Needed: the short crossbeam that holds one bearing of a hose reel. We build 40 a year, for outdoor use under a roof.

Datum is the beam's middle, below the reel's axis.

- It rests on two upright legs of 38.1 mm square tube, centred 230 mm to each side. The bearing's seat lies 38.1 mm above the legs' tops.
- The bearing is a UCP210 pillow block with two M16 bolts 159 mm apart, tightened fully with nuts from below.
- Load: up to 3.5 kN down on the bearing, from half the reel and the tether's pull.
- A slip ring's arm is held by one M6 screw at the middle of the side face toward the drum, 19 mm below the seat. The screw goes in from that side only.

The seat height equals one 38.1 mm tube laid across the legs, so that is the beam: S235 square tube with 3.175 mm walls, sawn to 498.1 mm so its ends finish flush with the legs' outsides.

M16 bolts at full torque would crush a hollow tube. I drill 22.5 mm holes right through at 159 mm centres, so that a steel sleeve can be welded in round each bolt and carry the clamping force from wall to wall.

Those holes are the weak section. Each bolt brings 1.75 kN at 150.5 mm from a leg, or 263 N m. With the holes taken out and no help counted from the sleeves, the modulus is about 2,300 mm3, so the stress is about 115 MPa, half of yield.

For the slip ring's arm there is one 9 mm hole in the drum-side wall, for an M6 blind rivet nut.

CAD program (OpenSCAD, mm):

```openscad
// Trestle beam. It lies along z with one end at z = 0, so its middle is at z = 249.05. The bearing's seat is the -y face, and the drum lies toward -x.

$fn = 96;
eps = 0.01;

TUBE = 38.1;
TUBE_WALL = 3.175;
SIDES = [-1, 1];  // the bearing's bolts, to either side of the beam's middle
TRESTLE_X = [320, 780];
PILLOW_BOLTS = 159;
PILLOW_SLEEVE = [22.225, 2, 22.5];
RIVET_HOLE = 9;

// Along z. left: heights of the rivet nuts' holes in the -x wall; through: holes of diameter d along y.
module square_tube(length, left = [], through = [], d = 0, size = TUBE) {
    difference() {
        linear_extrude(length)
            difference() {
                offset(r = TUBE_WALL)
                    square(size - 2 * TUBE_WALL, center = true);
                square(size - 2 * TUBE_WALL, center = true);
            }
        for (z = left)
            translate([0, 0, z])
                rotate([0, -90, 0])
                    cylinder(h = size, d = RIVET_HOLE);
        for (z = through)
            translate([0, 0, z])
                rotate([90, 0, 0])
                    cylinder(h = size + 2 * eps, d = d, center = true);
    }
}

length = TRESTLE_X[1] - TRESTLE_X[0] + TUBE;

square_tube(length, [length / 2], through = [for (s = SIDES) (length + s * PILLOW_BOLTS) / 2], d = PILLOW_SLEEVE[2]);
```
